- Job: the chassis plate of a small four-wheeled classroom robot; everything hangs on it.
- Datum: midway between the wheels, on the plate's underside; front is −y.
- Gearboxes below: M3 bolts at (±49.5, ±6); roof slots 2.55 wide across the robot at (±49.5, ±20). Their outer faces are at x = ±56.
- Controller above: 84 wide, y −69 to 21, holes 3.2 at (±35.5, −46), 1.6 thick. Leads stand out 1.2 below it, over 1.3 mm wires.
- Sensor hangers below: M3 screws at (±36, −60), heads 2.4 high on top.
- Battery holder below: floor 1.6 thick, holes at (±15, 8) and (±15, 40). M3 module nuts, 2.4 high, must fit above it.
- Wires and plugs pass from below to the controller.
- Loads: 128 g battery, 100 g modules at y = 30.
- Room: |x| below 60 beside the wheels.
- 3,000 a year, indoors.

Many fixings at several heights in one piece, 3,000 times a year, call for a moulding. ABS takes self-tapping screws and is stiff enough at 3 mm. The outline is 112 × 147 mm, so the straight sides end flush with the gearboxes.

Two posts and two pips hold the controller 4 mm up, which clears the 2.4 mm screw heads and leaves 2.8 mm under its leads for the wires. Each post's pilot hole runs 8.5 mm deep through post, plate and a short skirt, so a 9.5 mm screw stays covered.

Four posts underneath hold the battery 4 mm down, clear of the module nuts. Their pilot holes are blind.

Pins of 2.4 mm, 40 mm apart, square each gearbox, so its bolts need only clamp. A window 62 mm wide, with a notch ahead, lets wires and plugs through. Spare 3.2 mm holes and slots take modules. All openings are drawn straight up or down, so the mould needs no slides.

CAD program (CadQuery, mm):

```python
"""Deck."""

import math
import cadquery as cq

SIDES = (1, -1)  # left, right
M3_HOLE = 3.2
TAPPING_D = 2.2
TAPPING_PILOT = 1.75
BOARD_SCREW_D = 2.9
BOARD_PILOT = 2.3
DECK_W, DECK_L, DECK_SIDE, DECK_T = 112, 147, 106, 3
END_HOLE_D, END_HOLE_Y = 7.5, 64.5
ARC_X, ARC_Y, ARC_R, ARC_FROM, ARC_SWEEP = 13.5, 55, 8.7, -25, 125
DECK_HOLES = [(7.3, END_HOLE_Y, 3.2), (7.3, -END_HOLE_Y, 3.2), (23, -END_HOLE_Y, 3.2), (41.5, -46.5, 2.6), (43.5, -34.5, 3.6),
              (48.3, 42.3, 2.6), (ARC_X, ARC_Y, 2.8), (0, 43.7, 3.6)]
DECK_SLOTS = [(48.7, 15.5, 6), (48.7, -15.5, 6), (45.5, 46.7, 5), (35.7, 41.3, 6)]
FIXING_SLOT = 7
WINDOW_W, WINDOW_FRONT, WINDOW_REAR = 62, -38, -5  # the wires drop through it
NOTCH_W, NOTCH_FRONT = 22, -53.5
NICK_X, NICK_D, NICK_DEPTH = 41, 1.6, 0.5  # in the front edge
RESTS, REST_D = [(s * 17.5, 14) for s in SIDES], 3  # pips under the rear of the controller
POST_D, POST_H, POST_SKIRT = 6.2, 4, 1.5  # the controller's screw posts; a skirt under the deck shrouds each screw's point
DOWEL_Y = 20
DOWEL_D = 2.4
DOWEL_H = 1.8
HOLDER_POST_D, HOLDER_POST_H, HOLDER_PILOT_L = 4.8, 4, 5.5  # the battery holder hangs clear of the nuts of added modules
BOX_T = 13
BOX_X = (DECK_W - BOX_T) / 2
BOLT_Y = 6
HANGER_X, HANGER_FRONT = 36, -71
HANGER_SCREW = 11
HANGER_SCREW_Y = HANGER_FRONT + HANGER_SCREW
CONTROLLER_SCREWS = [(s * 35.5, -46) for s in SIDES]
HOLDER_Y = 24
CELL_PITCH = 15
HOLDER_HOLES = [(e * 16, s * CELL_PITCH) for e in SIDES for s in SIDES]  # the screws' heads lie between the cells
HOLDER_SCREWS = [(y, HOLDER_Y - x) for x, y in HOLDER_HOLES]


def cones(points, z, bottom_r, top_r, height):
    """Upright cones standing at height z."""
    return cq.Workplane(obj=cq.Compound.makeCompound(
        [cq.Solid.makeCone(bottom_r, top_r, height, cq.Vector(x, y, z)) for x, y in points]))


def on_arc(r, angle):
    """A point about the centre of the arc slot."""
    a = math.radians(angle)
    return ARC_X + r * math.cos(a), ARC_Y + r * math.sin(a)


w, side = DECK_W / 2, DECK_SIDE / 2
bow = DECK_L / 2 - side
arch = (w ** 2 + bow ** 2) / (2 * bow)
nick_y = arch - DECK_L / 2 - math.sqrt((arch + NICK_D / 2 - NICK_DEPTH) ** 2 - NICK_X ** 2)

outline = (
    cq.Sketch()
    .arc((-w, -side), (0, -DECK_L / 2), (w, -side))
    .segment((w, -side), (w, side))
    .arc((w, side), (0, DECK_L / 2), (-w, side))
    .segment((-w, side), (-w, -side))
    .assemble()
    .vertices()
    .fillet(1.5)
    .reset()
)
deck = cq.Workplane("XY").placeSketch(outline).extrude(DECK_T, taper=1)
deck = deck.faces(">Z").edges().fillet(0.5)

window = (
    cq.Workplane("XY")
    .polyline([
        (-WINDOW_W / 2, WINDOW_REAR), (-WINDOW_W / 2, WINDOW_FRONT),
        (-NOTCH_W / 2, WINDOW_FRONT), (-NOTCH_W / 2, NOTCH_FRONT),
        (NOTCH_W / 2, NOTCH_FRONT), (NOTCH_W / 2, WINDOW_FRONT),
        (WINDOW_W / 2, WINDOW_FRONT), (WINDOW_W / 2, WINDOW_REAR),
    ])
    .close()
    .extrude(DECK_T)
    .edges("|Z")
    .fillet(2.5)
)
deck = deck.cut(window)

arc_to, arc_mid = ARC_FROM + ARC_SWEEP, ARC_FROM + ARC_SWEEP / 2
inner, outer = ARC_R - M3_HOLE / 2, ARC_R + M3_HOLE / 2
holes = (
    cq.Workplane("XY")
    .moveTo(*on_arc(outer, ARC_FROM))
    .threePointArc(on_arc(outer, arc_mid), on_arc(outer, arc_to))
    .tangentArcPoint(on_arc(inner, arc_to), relative=False)
    .threePointArc(on_arc(inner, arc_mid), on_arc(inner, ARC_FROM))
    .tangentArcPoint(on_arc(outer, ARC_FROM), relative=False)
    .close()
    .extrude(DECK_T)
)
for x, y, d in DECK_HOLES + [(BOX_X, s * BOLT_Y, M3_HOLE + 0.2) for s in SIDES] + [(NICK_X, nick_y, NICK_D)]:
    holes = holes.moveTo(x, y).circle(d / 2).extrude(DECK_T)
for x, y, length in DECK_SLOTS + [(HANGER_X + 0.5, HANGER_SCREW_Y, FIXING_SLOT)]:
    holes = holes.moveTo(x, y).slot2D(length, M3_HOLE).extrude(DECK_T)
holes = holes.mirror("YZ", union=True)
end_holes = (
    cq.Workplane("XY")
    .pushPoints([(0, s * END_HOLE_Y) for s in SIDES])
    .circle(END_HOLE_D / 2)
    .extrude(DECK_T)
)
deck = deck.cut(holes).cut(end_holes)

deck = deck.union(cones(RESTS, DECK_T, REST_D / 2, REST_D / 2 - 0.2, POST_H))

deck = (
    deck
    .union(cones(CONTROLLER_SCREWS, -POST_SKIRT, POST_D / 2 - 0.05, POST_D / 2, POST_SKIRT))
    .union(cones(CONTROLLER_SCREWS, DECK_T, POST_D / 2 + 0.1, POST_D / 2, POST_H))
    .cut(cones(CONTROLLER_SCREWS, -POST_SKIRT, BOARD_PILOT / 2 - 0.08, BOARD_PILOT / 2, POST_H + DECK_T + POST_SKIRT))
    .cut(cones(CONTROLLER_SCREWS, DECK_T + POST_H - 0.4, BOARD_PILOT / 2 - 0.1, BOARD_SCREW_D / 2, 0.4))
)

deck = (
    deck
    .union(cones(HOLDER_SCREWS, -HOLDER_POST_H, HOLDER_POST_D / 2, HOLDER_POST_D / 2 + 0.1, HOLDER_POST_H))
    .cut(cones(HOLDER_SCREWS, -HOLDER_POST_H, TAPPING_PILOT / 2, TAPPING_PILOT / 2 - 0.06, HOLDER_PILOT_L))
    .cut(cones(HOLDER_SCREWS, -HOLDER_POST_H, TAPPING_D / 2, TAPPING_PILOT / 2 - 0.1, 0.3))
)

dowels = (
    cq.Workplane("XY")
    .rarray(2 * BOX_X, 2 * DOWEL_Y, 2, 2)
    .circle(DOWEL_D / 2)
    .extrude(-DOWEL_H)
    .faces("<Z")
    .edges()
    .chamfer(0.3)
)
deck = deck.union(dowels)

result = deck
```
